- Fixes a welding torch to a robot's torch post so that it can be removed and put back in the same place.
- Post (datum: its axis in the mounting face): four M5 threads at x = 3 and −15 mm, y = ±8 mm.
- Torch: axis square to the mounting face, at x = 66 mm. It sits in an insulating sleeve, 46 mm outside and 19.5 mm long under a 66 mm collar.
- From the post's side, a nut on a 62 mm washer draws the torch onto the collar.
- A 4 mm ceramic pin at x = 38.5 mm sets the torch's angle. It stands in this part and passes the collar.
- Torch mass 2.4 kg; the wrist swings it fast.
- The fit must not loosen with use. Hot, with spatter.
- 1,200 a year.

The sleeve is 19.5 mm long, so the plate is 20 mm thick. The nut then squeezes metal between washer and collar, not the end of the sleeve. 6061-T6 is light and mills quickly from bar.

The outline is two 31 mm radii, one round the post's axis and one round the torch's, joined by straight sides. At the torch the 62 mm width just supports the washer and leaves 8 mm of wall round the 46 mm seat.

A nut alone would not take up play round the sleeve. The seat is therefore slit 3 mm wide, and an M6 screw through two ears at x = 105 mm closes it.

The pin's hole is reamed 7 mm deep, with 2.5 mm of metal between it and the seat. The four M5 heads sink into counterbores 6 mm deep. The surface stays bare.

CAD program (FreeCAD, mm):

```python
"""Torch holder."""

import math
import FreeCAD as App
import Part
from FreeCAD import Vector


def polar(r, angle):
    return r * math.cos(math.radians(angle)), r * math.sin(math.radians(angle))


def grid(dx, dy, x=0, y=0):
    return [(x + i * dx / 2, y + j * dy / 2) for i, j in ((1, 1), (-1, 1), (-1, -1), (1, -1))]


LEFT = Vector(0, 1, 0)
CLEAR = {5: 5.5, 6: 6.6}
POST_SCREWS = grid(18, 16, -6)
HOLDER_T = 20
TORCH_OFFSET = 66
HOLDER_SLIT = 3
SLEEVE_D = 46
TORCH_PIN, TORCH_PIN_X, TORCH_PIN_SUNK = (4, 16), -27.5, 7  # a ceramic pin through the sleeve's collar clocks the torch's neck
HOLDER_SCREW = Vector(TORCH_OFFSET + 39, 12, HOLDER_T / 2)


def arc(x, y, r, start, end):
    """An arc round (x, y) between two angles."""
    points = [Vector(x, y, 0) + Vector(*polar(r, a), 0) for a in (start, (start + end) / 2, end)]
    return Part.Arc(*points).toShape()


def line(x0, y0, x1, y1):
    return Part.LineSegment(Vector(x0, y0, 0), Vector(x1, y1, 0)).toShape()


def holder_outline():
    r, half, corner, blend = 31, 12, 3, 7
    end = TORCH_OFFSET + 48
    # the blend touches the round end and the side of the clamping lug
    angle = math.degrees(math.asin((half + blend) / (r + blend)))
    blend_x = TORCH_OFFSET + polar(r + blend, angle)[0]
    return Part.Face(Part.Wire([
        arc(0, 0, r, 90, 270),
        line(0, -r, TORCH_OFFSET, -r),
        arc(TORCH_OFFSET, 0, r, -90, -angle),
        arc(blend_x, -half - blend, blend, 180 - angle, 90),
        line(blend_x, -half, end - corner, -half),
        arc(end - corner, corner - half, corner, -90, 0),
        line(end, corner - half, end, half - corner),
        arc(end - corner, half - corner, corner, 0, 90),
        line(end - corner, half, blend_x, half),
        arc(blend_x, half + blend, blend, 270, 180 + angle),
        arc(TORCH_OFFSET, 0, r, angle, 90),
        line(TORCH_OFFSET, r, 0, r),
    ]))


holder = holder_outline().extrude(Vector(0, 0, HOLDER_T))
holder = holder.cut(Part.makeBox(50, HOLDER_SLIT, HOLDER_T + 2, Vector(TORCH_OFFSET, -HOLDER_SLIT / 2, -1)))

# seat, with its lead-in chamfer
r, lead = SLEEVE_D / 2, 0.5
holder = holder.cut(Part.makeCylinder(r, HOLDER_T + 2, Vector(TORCH_OFFSET, 0, -1)))
holder = holder.cut(Part.makeCone(r, r + lead + 0.05, lead + 0.05, Vector(TORCH_OFFSET, 0, HOLDER_T - lead)))

# pin: a reamed hole, drilled 1.5 deeper
r = TORCH_PIN[0] / 2
core = r - 0.04
pin_x = TORCH_OFFSET + TORCH_PIN_X
floor = HOLDER_T - TORCH_PIN_SUNK
deep = floor - 1.5
holder = holder.cut(Part.makeCylinder(r, TORCH_PIN_SUNK + 0.5, Vector(pin_x, 0, floor)))
holder = holder.cut(Part.makeCylinder(core, 2, Vector(pin_x, 0, deep)))
holder = holder.cut(Part.makeCone(0, core, 0.6 * core, Vector(pin_x, 0, deep - 0.6 * core)))

# screws, counterbored
for x, y in POST_SCREWS:
    holder = holder.cut(Part.makeCylinder(CLEAR[5] / 2, HOLDER_T + 2, Vector(x, y, -1)))
    holder = holder.cut(Part.makeCylinder(10 / 2, 6 + 1, Vector(x, y, HOLDER_T - 6)))

# clamp: clearance down to the slit, thread beyond it
middle = Vector(HOLDER_SCREW.x, 0, HOLDER_SCREW.z)
holder = holder.cut(Part.makeCylinder(CLEAR[6] / 2, HOLDER_SCREW.y + 0.5, middle, LEFT))
holder = holder.cut(Part.makeCylinder(6 / 2, HOLDER_SCREW.y + 0.5, middle, -LEFT))

result = holder.removeSplitter()
Part.show(result)
```
